- Closes the upper end of a rotary motor's housing, over an optical encoder scale and its reader, in a wafer robot for cleanroom air.
- Datum: the housing's end face, an octagon 140 mm across flats. Its open recess is 130 mm in diameter. Four M4 threads lie on a 141 mm circle, on the lines to four of the corners.
- A 104 mm flange turns endlessly on the axis, at up to 240 degrees a second. It reaches from 1 mm below the datum to 7 mm above.
- Air leaves through slots in the flange's rim, from 3 mm above the datum upward. It should pass over the recess, not into it.
- A bracket stands against one flat and rises 3 mm past the datum.
- The reader's top is 13 mm below the datum.
- No load but its own weight and the draught.
- 300 a year.

Nothing pulls or presses on this cover, so a flat sheet of 5052 is enough. It is laser cut, with no bends. At 1.5 mm thick it lies 1.5 mm below the slots in the flange's rim, so the air blows out across it.

The opening is 106 mm, which leaves 1 mm round the turning flange. The 4.5 mm screw holes let the sheet shift by 0.25 mm, so at least 0.75 mm remains. A closer gap would keep out more air, but the sheet would then have to be centred.

The outline follows the housing's octagon at 139.4 mm across flats. Its edge stays 0.3 mm inside each flat, which is more than the play in the holes, so it cannot foul the bracket. It still overlaps the rim of the recess by 4.7 mm at the flats.

The screws sit toward the corners, where the housing has metal for threads. About 2.3 mm of sheet is left outside each hole.

CAD program (CadQuery, mm):

```python
"""Encoder cover."""

import math
import cadquery as cq

CLEAR = {3: 3.4, 4: 4.5, 5: 5.5, 6: 6.6}


def polar(r, degrees, centre=(0, 0)):
    return centre[0] + r * math.cos(math.radians(degrees)), centre[1] + r * math.sin(math.radians(degrees))


def circle_of(d, count, start=0, centre=(0, 0)):
    return [polar(d / 2, start + 360 * k / count, centre) for k in range(count)]


HOUSING_AF = 140
HOUSING_FLAT = HOUSING_AF / 2
END_SCREWS = circle_of(141, 4, 22.5)
DRIVE_FLANGE_D = 104
ENCODER_COVER_T = 1.5

t = ENCODER_COVER_T
opening = DRIVE_FLANGE_D + 2
across_corners = 2 * (HOUSING_FLAT - 0.3) / math.cos(math.radians(22.5))

sheet = (
    cq.Workplane("XY")
    .polyline(circle_of(across_corners, 8, 22.5))
    .close()
    .extrude(t)
    .edges("|Z")
    .fillet(3)
    .cut(cq.Workplane("XY").circle(opening / 2).extrude(t))
    .cut(cq.Workplane("XY").pushPoints(END_SCREWS).circle(CLEAR[4] / 2).extrude(t))
)

result = sheet
```
